This is the handle of a compound-action hand seamer. Two identical ones face each other, the second turned over about the x axis, and they hinge on one bolt.

Take that hinge as datum, with x toward the hand and z up; this is the lower handle with the tool stowed. The hinge bolt is 7.85 mm in diameter, with 21.2 mm between head and washer. A 6.35 mm link pin passes through at x = -11, z = -14.5, and holds a jaw tail 10 mm wide. A return spring, 12.6 mm in diameter and 9.7 mm long, sits round the hinge between the two handles. Its leg needs a surface to press on at x = 18, z = -23.4.

The user squeezes with up to 300 N at the far end, which puts 3.7 kN on the link pin and 4 kN on the hinge. A soft grip follows later. Keep the steel within x = 135 and z = -46, and keep it light. 40,000 a year, used outdoors.

A channel suits this job: it is light, its walls hold both pins in double shear, and its groove houses the jaw tail and the spring. It is blanked and pressed from 2.5 mm S355, then chrome plated. The inside width of 10.4 mm gives the 10 mm tail 0.2 mm a side.

One ear steps out by 2.8 mm. Turned over, a second handle nests with it, with 0.3 mm between the ears, and the stack is 21 mm wide under the 21.2 mm shoulder.

The shank is 105 mm long and splays 9° to fill the hand. Its walls taper from 12.5 to 6.5 mm as the bending falls off. At the knee, 300 N × 105 mm gives about 150 MPa. Bearing at the link holes is 3,700/(2 × 2.5 × 6.35) = 117 MPa on average. The holes are reamed in line after forming, because pressing would move them.

CAD program (CadQuery, mm):

```python
"""Handle."""

from math import atan2, degrees, tan
import cadquery as cq

TAB = (-11, -14.5)  # link hole of a handle, from the handle pivot
PIVOT_HOLE, LINK_HOLE = 8, 6.5  # for M6 and M5 shoulder bolts
SHEET, INSIDE = 2.5, 10.4
EAR_R, TAB_R, THROAT_R = 8.5, 6.5, 5  # round the two holes, behind the ear
WEB, WEB_R = 3, 6.5  # between ear and tab
NOSE, NOSE_R = (-21, 0, -22), 3  # floor of the channel and its corners, ahead of the mouth
KNEE, KNEE_R = (20, 0, -23.5), 5  # where the channel has become round and splays out
MOUTH = -8.5  # where the channel's back ends
SPLAY, SHANK = 9, 105  # angle and length of the shank behind the knee
KNEE_WALL, TIP_WALL, TIP_R = 12.5, 6.5, 7  # walls over the floor
EAR_GAP = 0.3
STEP, STEP_R, STEP_RUN, STEP_BEND = SHEET + EAR_GAP, 9, 3, 2.5  # one ear laps over the other handle
SIDE = INSIDE / 2 + SHEET
ON_SHANK = cq.Location(KNEE, (0, 1, 0), SPLAY)


def rounded(corners):
    """A sketch through corners (x, y, radius)."""
    points = [corner[:2] for corner in corners]
    sketch = cq.Sketch().polygon(points + points[:1])
    for x, y, radius in corners:
        if radius:
            sketch = sketch.reset().vertices(cq.selectors.NearestToPointSelector((x, y, 0))).fillet(radius)
    return sketch.reset()


def trough(grow, radius=KNEE_R):
    """Section of the room in a handle's channel, grown all round."""
    half, high = INSIDE / 2 + grow, 60
    flat = half - radius - grow
    return (
        cq.Workplane("YZ")
        .moveTo(-half, high)
        .lineTo(-half, radius)
        .tangentArcPoint((-flat, -grow), relative=False)
        .lineTo(flat, -grow)
        .tangentArcPoint((half, radius), relative=False)
        .lineTo(half, high)
        .close()
        .val()
    )


def handle_form(grow):
    """What the handle is pressed round: its inside with grow 0, its outside with grow SHEET."""
    slope = atan2(STEP, STEP_RUN)
    half = INSIDE / 2 + grow
    foot_r = STEP_R + STEP_RUN + grow * tan(slope / 2)
    channel = cq.Solid.makeLoft(
        [
            trough(grow, NOSE_R).moved(cq.Location(NOSE)),
            trough(grow).moved(ON_SHANK),
            trough(grow).moved(ON_SHANK * cq.Location((SHANK + 10, 0, 0))),
        ],
        True,
    )
    # stepped ear
    ear = (
        cq.Workplane("XZ", origin=(0, -half, EAR_R))
        .slot2D(2 * (EAR_R + foot_r), 2 * foot_r, 90)
        .extrude(STEP, taper=90 - degrees(slope))
    )
    root = cq.selectors.BoxSelector(
        (-foot_r - 1, -half - 0.1, -foot_r - 1),
        (foot_r + 1, -half + 0.1, 2 * EAR_R + foot_r + 1),
        boundingbox=True,
    )
    form = cq.Workplane(obj=channel).union(ear)
    form = form.faces("<Y").edges().fillet(STEP_BEND + grow)
    return form.edges(root).fillet(STEP_BEND + SHEET - grow)


def shank_side(start):
    """Corners of the shank seen from the side: under its tip, over its tip, and on its edge at start."""
    return [(SHANK, -2 * SIDE), (SHANK, TIP_WALL), (start, KNEE_WALL - (KNEE_WALL - TIP_WALL) * start / SHANK)]


def make_handle():
    """The lower handle about the handle pivot; turned over, it is the upper one."""
    heel, tip, throat = [
        (ON_SHANK * cq.Location((x, 0, z))).toTuple()[0] for x, z in shank_side(EAR_R - KNEE[0] - 1)
    ]
    tab_x, tab_y = TAB
    web_x, web_y = tab_x * 0.6 - WEB, tab_y * 0.6 + WEB  # middle of the web's edge
    side = (
        rounded([
            (-WEB, WEB, 0),
            (tab_x - WEB, tab_y + WEB, 0),
            (tab_x, tab_y - TAB_R, 0),
            (MOUTH, tab_y - TAB_R, 1),
            (MOUTH, heel[2], 0),
            (heel[0], heel[2], 0),
            (tip[0], tip[2], TIP_R),
            (throat[0], throat[2], THROAT_R),
            (EAR_R, 0, 0),
        ])
        .push([TAB])
        .circle(TAB_R)
        .reset()
        .circle(EAR_R)
        .reset()
        .clean()
        .vertices(cq.selectors.BoxSelector((web_x - 3, web_y - 3, -1), (web_x + 3, web_y + 3, 1)))
        .fillet(WEB_R)
        .reset()
        .circle(PIVOT_HOLE / 2, mode="s")
        .push([TAB])
        .circle(LINK_HOLE / 2, mode="s")
        .reset()
    )
    outline = cq.Workplane("XZ").placeSketch(side).extrude(2 * SIDE, both=True)
    return handle_form(SHEET).cut(handle_form(0)).intersect(outline)


result = make_handle()
```
